When the drawer of a benchtop oven shuts, this part presses the switch that lets the heaters run. In mm from mid-width, the shut drawer's face and the bench, it is screwed to the right drawer rail's inner face at x 187.3, through 4.5 holes at y 264 and 284, height 80; the rail ends at y 319, and only low screw heads fit inside the slide. It must meet a lever that lies across its path, at heights 90.5 to 94.1, when its own end is at y 326.5, within 2.4 either way; it travels 225 forward with the drawer, beside a hot chamber's wall at x 183.8, and is put in through an opening that ends at height 102.5, in 2,000 ovens a year.

A flat plate does this job, since it only has to push a switch lever. I cut it by laser from 2 mm stainless 304, which needs no coating beside the hot chamber.

Between rail and chamber wall there are 187.3 - 183.8 = 3.5 mm. A 2 mm plate with a 3.2 mm nut behind it would not fit, so the plate itself is tapped M4 in two places and the screws enter from inside the slide.

It is 72 mm long and reaches 7.5 mm past the rail's end to the lever. It is 30 mm high, from height 70 to 100. At 20 mm from the same lower edge it would end at 90 and pass under the lever; now it covers the lever with 5.9 mm to spare and still clears the opening by 2.5 mm. Its rear edge is straight and upright, so a little height play in the rail doesn't shift the switching point. The corners are rounded by 1 mm.

The part in build123d (millimetres):

```python
"""Striker. It lies on the right drawer rail at x = 0, and reaches past the slide's end to the switch's lever. y runs back from the shut drawer's face; z = 0 is the screws' height, 80 above the bench."""

from build123d import *

ARM_T = 2
ARM_H = 20
SLIDE_Y = 22
STRIKER_L, STRIKER_H, STRIKER_END = 72, 30, 326.5
STRIKER_HOLES = (242, 262)  # from the drawer rail's front end


def span(u0, u1, v0, v1, mode=Mode.ADD):
    """A rectangle by its edges, in the sketch being built."""
    with Locations(((u0 + u1) / 2, (v0 + v1) / 2)):
        Rectangle(abs(u1 - u0), abs(v1 - v0), mode=mode)


with BuildPart() as striker:
    with BuildSketch(Plane.YZ) as plate:
        span(STRIKER_END - STRIKER_L, STRIKER_END, -ARM_H / 2, STRIKER_H - ARM_H / 2)
        fillet(plate.vertices(), 1)
        with Locations(*[(SLIDE_Y + y, 0) for y in STRIKER_HOLES]):
            Circle(2, mode=Mode.SUBTRACT)  # M4
    extrude(amount=-ARM_T)

result = striker.part
```
